Two paired bearings hold a lift's ball screw in its top plate, and this part keeps them seated. Datum: screw axis, z 0 on the plate's upper face; mm.

1. Bearings: 22 outside, standing 1.5 above the plate. Some pairs are slightly narrower and must be held as firmly. The inner ring, 12.5 across, turns.
2. Plate: four M4 threads on a 32 circle, at 45 degrees to x. Four 8 mm holes at x ±17, y ±19 must stay open for a driver.
3. Lock nut on the screw: hexagon 14 across flats, z 5.5 to 11. It is tightened after this part is fitted.
4. A coupling, 30 across, turns above z 12.
5. When the lift lands on an obstacle, the screw pushes up with at most 575 N.
6. Dry air, 15 to 35 C. We need 200 a year.

Four screws share 575 N, 144 N each, so the neighbours set the sizes and not the load. A ring turned from 6061-T6 bar is enough. It is drilled in a jig and anodised.

- **Recess, 22.03 across and 0.9 deep:** the bearing stands 1.5 proud and centres the ring. A gap of 0.6 stays above the plate, so the screws still press on the bearing when a pair is narrow.
- **Bore, 18:** it bears on the outer ring and clears the inner one. The lock nut is 14 / cos 30° = 16.2 over its corners and turns with 0.9 a side.
- **Outside, 42:** the driver holes begin √(17² + 19²) - 4 = 21.5 from the axis, which is 0.5 beyond the rim.
- **Thickness, 6:** with the gap and a 4 high screw head it ends at 10.6, 1.4 below the coupling. Of the lock nut's hexagon, 4.4 stands free above the ring.

The part in CadQuery (millimetres):

```python
"""Bearing retainer. Here z 0 is its underside, which lies 0.6 above the plate's upper face once fitted."""

import cadquery as cq

CLEAR = {2: 2.2, 3: 3.4, 4: 4.5, 5: 5.5, 6: 6.6}
LEAD_IN = 0.3
SLIP = 0.03
B608 = (8, 22, 7, 12.5)  # also the angular contact 708
SHOULDER_BORE = 18
THRUST_PROUD, RETAINER_NIP = 1.5, 0.6  # the paired bearings stand proud and pilot the retainer, which nips the narrowest pair too
RETAINER_D, RETAINER_T, RETAINER_PCD = 42, 6, 32

retainer = (
    cq.Workplane("XY")
    .circle(RETAINER_D / 2)
    .circle(SHOULDER_BORE / 2)
    .extrude(RETAINER_T)
    # the bearing's seat, in the underside
    .faces("<Z")
    .workplane(origin=(0, 0, 0))
    .circle((B608[1] + SLIP) / 2)
    .cutBlind(-(THRUST_PROUD - RETAINER_NIP))
    # the rims and the seat's lead-in
    .faces("<Z or >Z")
    .edges()
    .chamfer(LEAD_IN)
    # the screw holes
    .faces(">Z")
    .workplane(origin=(0, 0, 0))
    .polarArray(RETAINER_PCD / 2, 45, 360, 4)
    .hole(CLEAR[4])
)

result = retainer
```
